On each side of a 40 mm steel sleeve, a mower's cutting unit needs a pivot point, so that it can pitch by 4° either way. The sleeve lies lengthwise; the pivot axis crosses its axis at right angles. Measured out from the sleeve's axis, the unit's lugs begin at 46.5 mm. A shoulder screw passes through each lug: its 16 mm shoulder has to seat at 46 mm, and its M12 thread is 18 mm long. Both screws must lie on one line. At worst one side carries the whole unit, 640 N, with jolts, in wet grass. With two per machine, 600 are needed each year.

This is a block that carries a thread, and the thread sets its size. Between sleeve and seat there are only 26 mm, and the screw wants 18 of them. The hole is 23.5 mm deep from the outer face, which leaves 2.5 mm to the sleeve.

The block is 26 mm high and 25 mm thick, so at least 6.5 mm of steel surrounds the M12 hole and the 16 mm shoulder has a full seat. Bending is slight: 640 N × 31.5 mm on that section gives 7 MPa.

I laser cut it from 25 mm S235 plate. The cut gives the 40 mm arc that fits the sleeve, so the weld has no gap to fill. The threads wait until both blocks are welded on; then they are tapped in line, since welding would pull two finished holes off their common axis. The outer face is at 46 mm, 0.5 mm clear of the lug.

The part in FreeCAD (millimetres):

```python
"""Trunnion."""

import math
import FreeCAD as App
import Part
from FreeCAD import Vector

SLEEVE_D = 40
TRUNNION_X = 46
TRUNNION_T = 25
TRUNNION_H = 26


def make_trunnion():
    r = SLEEVE_D / 2
    y = TRUNNION_H / 2
    z = -TRUNNION_T / 2
    x = math.sqrt(r**2 - y**2)

    sleeve = Part.Arc(Vector(x, -y, z), Vector(r, 0, z), Vector(x, y, z)).toShape()
    sides = Part.makePolygon([
        Vector(x, y, z),
        Vector(TRUNNION_X, y, z),
        Vector(TRUNNION_X, -y, z),
        Vector(x, -y, z),
    ])
    profile = Part.Face(Part.Wire([sleeve] + sides.Edges))
    block = profile.extrude(Vector(0, 0, TRUNNION_T))

    hole = Part.makeCylinder(12 / 2, 23.5, Vector(TRUNNION_X, 0, 0), Vector(-1, 0, 0))
    return block.cut(hole)


result = make_trunnion()
Part.show(result)
```
